Pressure chamber for a 2 mm plunger: 103 MPa, pulsating, salt buffers, 1,500 yearly. Datum: rear face, on the axis; y sideways, z up.

Rear: a 35 mm wash unit enters 10.5 deep, keyed by a 2 mm dowel at z=-13. Its hose wells, 6 wide, lie at x=6.5, at 35° and -60°. On its face sit the plunger seal (flange 6.5x0.7, body 4, 3 long) and a 14x1.5 O-ring. The plunger's tip moves from x=15.5 to 34.5, stop to stop. Two M5x35 bolts with 1 mm washers, y=±13.3, reach threads behind, from x=2.5 to -10.5.

Front, at x=46: a 38.1 mm pressure sensor, M3 at (-13.2, 8) and (13.2, -8), 2 mm dowel at (0, 16).

Outlet on top: 10-32 coned fitting, 1/16 inch tube. Inlet from below: 1/2-20 valve, 10 mm nose, 4 mm sealing washer. No stagnant liquid in the chamber.

Seal gland and chamber must be coaxial for a brittle plunger, so recess, gland and chamber are turned in one chucking; bolt holes and ports are milled afterwards.

The chamber is 2.3 mm, which leaves 0.15 mm round the plunger, and runs to 35.5 mm, 1 mm past its furthest reach. The inlet joins at 35 mm and the outlet at 15 mm, just ahead of the seal, so the flow sweeps nearly the full length. Both passages are 0.8 mm. The valve's seat lies 4 mm from the axis and keeps 2.85 mm of metal over the chamber.

Pressure on the 4 mm gland gives 1.3 kN, 650 N on each bolt. The bolts seat 25 mm from the rear face, in 9.5 mm bores.

Titanium stands up to the buffers. But the passages' edges see about four times the pressure, 410 MPa, and the listed grade 2 yields at about 275. The bar has to be Ti-6Al-4V, at 830 MPa; its fatigue life is to be tested.

CAD program (OpenSCAD, mm):

```openscad
// Pump head.

$fn = 96;
eps = 0.01;

EDGE = 0.3;  // broken edge
PITCH = 0.5;  // M3 coarse thread
CLEAR = 5.5;  // M5 clearance hole
DOWEL_SEAT = 2.03;
HOUSING_L = 205;
PILOT_L = 3.5;
PLATE_T = 6;
BOSS_D = 35;
BOSS_L = 3.5;
PLATE_X = HOUSING_L - PILOT_L;
PLATE_L = PILOT_L + PLATE_T + BOSS_L;
WASH_X = PLATE_X + PLATE_L;
WASH_T = 8;
WASH_OUT_ANGLE = 35;
WASH_IN_ANGLE = -60;
WASH_DOWEL_AT = [0, -13];
WASH_ANGLES = [WASH_OUT_ANGLE, WASH_IN_ANGLE];
WASH_PORT_D = 6;
GLAND_D = 4;
GLAND_EDGE = 0.2;
GLAND_ROOM = 0.3;
PRESSURE_SEAL = [6.5, 0.7, 3];
HEAD_X = HOUSING_L + PLATE_T + 1;
HEAD_D = 38.1;
HEAD_L = 46;
RECESS_L = WASH_X + WASH_T - HEAD_X;
CHAMBER_D = 2.3;
CHAMBER_END = 35.5;
PASSAGE_D = 0.8;  // the capillary's end seats round the passage
O_RING_BORE = 14;
O_RING_CORD = 1.5;
O_GROOVE_W = 2;
O_GROOVE_DEEP = 1.2;
HEAD_BOLTS = [[-13.3, 0], [13.3, 0]];
HEAD_BOLT_BORE = 9.5;
HEAD_BOLT_SEAT = 25;
OUTLET_AT = 15;
OUTLET_FACE = HEAD_D / 2;
INLET_AT = CHAMBER_END - 0.5;
INLET_FLOOR = 4;
VALVE_THREAD = 12.7;
VALVE_THREAD_L = 13;
VALVE_DRILL = 11.5;
MARK_AT = 38;
MARK_ANGLE = 158;
MARK_D = 1.5;
MARK_DEEP = 1;
PORT_THREAD = 4.83;
PORT_THREAD_L = 6;
PORT_DRILL = 4.05;
PORT_DRILL_L = 7.2;
PORT_CONE = 40;
PORT_PILOT = 1.65;
PORT_L = 12;
PORT_MOUTH = 5.6;
TRANSDUCER_SCREWS = [[-13.2, 8], [13.2, -8]];
DOWEL_AT = [0, 16];
DOWEL_IN = 5;

// The length of a drill's point.
function point_length(d, angle = 118) = d / 2 / tan(angle / 2);

TRANSDUCER_TAP = 6.5;

// How deep the tap drill goes under a thread of that depth.
function drilled_for(thread) = thread + 2 * PITCH;

// Places children at the (y, z) spot of a face at x that looks forward (1) or back (-1).
module facing(x, way, spot)
    translate([x, spot[0], spot[1]]) rotate([0, way * 90, 0]) children();

// Places children looking outward at that radius; angles count from the far side (+y) over the top.
module radial(x, angle, radius)
    translate([x, 0, 0]) rotate([angle - 90, 0, 0]) translate([0, 0, radius]) children();

// A plain hole down from z = 0.
module hole(d, depth)
    translate([0, 0, -depth]) cylinder(d = d, h = depth + eps);

// A round hollow from [depth, diameter] corners, hanging under z = 0.
module bore(corners) {
    last = corners[len(corners) - 1];
    ends = last[1] > 0 ? [[0, -last[0]]] : [];
    rotate_extrude()
        polygon(concat(
            [[0, eps], [corners[0][1] / 2, eps]],
            [for (c = corners) [c[1] / 2, -c[0]]],
            ends
        ));
}

module drill_hole(d, depth)
    bore([[0, d], [depth, d], [depth + point_length(d), 0]]);

module tapped_hole(d, thread) {
    core = d - PITCH;
    depth = drilled_for(thread);
    bore([[0, d], [thread, d], [thread, core], [depth, core], [depth + point_length(core), 0]]);
}

PORT_CONE_END = PORT_DRILL_L + point_length(PORT_DRILL - PORT_PILOT, PORT_CONE);

module coned_port()
    bore([
        [0, PORT_MOUTH], [point_length(PORT_MOUTH - PORT_THREAD, 90), PORT_THREAD],
        [PORT_THREAD_L, PORT_THREAD], [PORT_THREAD_L, PORT_DRILL],
        [PORT_DRILL_L, PORT_DRILL], [PORT_CONE_END, PORT_PILOT], [PORT_L, PORT_PILOT]
    ]);

SEAL_END = RECESS_L + PRESSURE_SEAL[1];
GLAND_END = RECESS_L + PRESSURE_SEAL[2] + GLAND_ROOM;

// Corners as [radius, x].
HEAD_OUTSIDE = [
    [HEAD_D / 2 - EDGE, HEAD_L], [HEAD_D / 2, HEAD_L - EDGE],
    [HEAD_D / 2, EDGE], [HEAD_D / 2 - EDGE, 0]
];
HEAD_GLAND = [
    [BOSS_D / 2 + EDGE, 0], [BOSS_D / 2, EDGE], [BOSS_D / 2, RECESS_L],  // takes the wash housing and the plate's boss
    [PRESSURE_SEAL[0] / 2, RECESS_L], [PRESSURE_SEAL[0] / 2, SEAL_END],
    [GLAND_D / 2 + GLAND_EDGE, SEAL_END], [GLAND_D / 2, SEAL_END + GLAND_EDGE],
    [GLAND_D / 2, GLAND_END], [CHAMBER_D / 2, GLAND_END]
];
HEAD_INSIDE = concat(HEAD_GLAND, [
    [CHAMBER_D / 2, CHAMBER_END], [0, CHAMBER_END + point_length(CHAMBER_D)], [0, HEAD_L]
]);

module head()
    difference() {
        rotate([0, 90, 0]) rotate_extrude() polygon(concat(HEAD_INSIDE, HEAD_OUTSIDE));

        // O-ring groove
        translate([RECESS_L - eps, 0, 0]) rotate([0, 90, 0])
            linear_extrude(O_GROOVE_DEEP + eps)
                difference() {
                    circle(d = O_RING_BORE + O_RING_CORD + O_GROOVE_W);
                    circle(d = O_RING_BORE + O_RING_CORD - O_GROOVE_W);
                }

        for (spot = HEAD_BOLTS) facing(HEAD_L, 1, spot) {
            hole(HEAD_BOLT_BORE, HEAD_L - HEAD_BOLT_SEAT);
            hole(CLEAR, HEAD_L - RECESS_L + eps);
        }
        for (spot = TRANSDUCER_SCREWS) facing(HEAD_L, 1, spot)
            tapped_hole(3, TRANSDUCER_TAP);

        facing(HEAD_L, 1, DOWEL_AT) drill_hole(DOWEL_SEAT, DOWEL_IN + 1);
        facing(RECESS_L, -1, WASH_DOWEL_AT) drill_hole(DOWEL_SEAT, DOWEL_IN + 1);

        // outlet, close to the seal
        radial(OUTLET_AT, 90, OUTLET_FACE) {
            coned_port();
            hole(PASSAGE_D, OUTLET_FACE);
        }

        // inlet, at the chamber's end
        radial(INLET_AT, 270, HEAD_D / 2) {
            hole(VALVE_THREAD, VALVE_THREAD_L);
            hole(VALVE_DRILL, HEAD_D / 2 - INLET_FLOOR);
            hole(PASSAGE_D, HEAD_D / 2);
        }

        for (a = WASH_ANGLES) radial(WASH_X + WASH_T / 2 - HEAD_X, a, HEAD_D / 2)
            hole(WASH_PORT_D, 4);

        radial(MARK_AT, MARK_ANGLE, HEAD_D / 2) drill_hole(MARK_D, MARK_DEEP);
    }

head();
```
